A 200 L plastic spray tank rests on steel cross tubes and must not slide back into the engine behind it. Two stops share the job; design one.

Datum: the top rear edge of the cross tube that will carry it. The tube is 40 wide and 30 high, with 3 mm corner radii. The tank's floor is level with the tube's top, and its rear wall is 80 mm behind the datum. The tank's lower edge is rounded at 30 mm. Leave 6 mm of play behind the wall, as the moulding varies and swells.

The worst case is stopping at 0.8 m/s² while backing down a 20 degree bank. Tank and liquid weigh 210 kg, so each stop takes 440 N, pointing rearward.

Spray chemicals drip here. Nothing sharp may touch the plastic. 600 a year.

The stop has to pass under the tank and then stand up behind it, so an L cut from one plate does it without a bend or an inner weld. It is 8 mm S235, laser-cut and welded on edge to the tube's rear face.

The arm is 24 mm deep and lies 3 mm below the tank's floor, on the flat of the tube between its corner radii. The upstand's face is 86 mm back, which gives the 6 mm of play. It rises to 63 mm, so that it meets the flat wall above the rounded edge, and its top corner slopes away from the plastic.

The face is the plate's cut edge, and left square, its two long edges would press on the tank as sharp corners. Both are rounded to 1 mm, from the inner slope up to the tip, before the stop is welded on. That leaves a flat 6 mm wide against the plastic.

If the load acts at the top of the face, the upstand, less its rounded edges, bends with 440 × 40 / 264 mm³ = 67 MPa, and the arm with 40.

An 18 mm slope fills the inner corner, where the L would be weakest. It still clears the tank's rounded edge by about 2 mm once the play is used up.

The part in OpenSCAD (millimetres):

```openscad
// Tank stop.

$fn = 96;

LINK_T = 8;
TUBE_W = 40;
TUBE_H = 30;
TUBE_R = 3;
CROSS_YS = [-577, -290, 0, 290, 440];
TANK_REAR = -100;
TANK_PLAY = 6;

STOP_REACH = CROSS_YS[2] - TUBE_W / 2 - TANK_REAR + TANK_PLAY;

low = TUBE_R - TUBE_H;
high = -TUBE_R;
u = STOP_REACH;
edge_r = 1;
eps = 0.01;

// The upstand that keeps the tank from sliding, with its face at u; it rises from an edge at z.
function tank_horn(u, z) = [
    [u + 15, z], [u + 12, z + 66], [u + 4, z + 66],
    [u, z + 58], [u, z + 18], [u - 18, z]
];

// Rounds the upper edge from a to b, with the solid on its right; runs 1 past both ends.
module edge_cutter(a, b) {
    d = b - a;
    translate([a.x, a.y, 0])
        rotate([0, 0, atan2(d.y, d.x)])
            translate([-1, 0, 0])
                rotate([90, 0, 90])
                    linear_extrude(norm(d) + 2)
                        translate([-edge_r, LINK_T / 2 - edge_r])
                            difference() {
                                square(edge_r + eps);
                                circle(edge_r);
                            }
}

module face_cutter() {
    horn = tank_horn(u, high);
    intersection() {
        union() {
            edge_cutter(horn[4], horn[3]);
            edge_cutter(horn[3], horn[2]);
        }
        // the rounding ends on the plane of the slope at the horn's foot
        linear_extrude(LINK_T + 2, center = true)
            polygon([
                horn[4], horn[4] + [6, 6], [u + 6, high + 67],
                [u - 1, high + 67], horn[4] - [1, 0]
            ]);
    }
}

rotate([90, 0, 0])
    difference() {
        linear_extrude(LINK_T, center = true)
            polygon(concat(
                [[0, low], [u, low], [u + 15, low + 12]],
                tank_horn(u, high),
                [[0, high]]
            ));

        // the face's long edges, up to the tip: nothing sharp may touch the tank
        face_cutter();
        mirror([0, 0, 1]) face_cutter();
    }
```
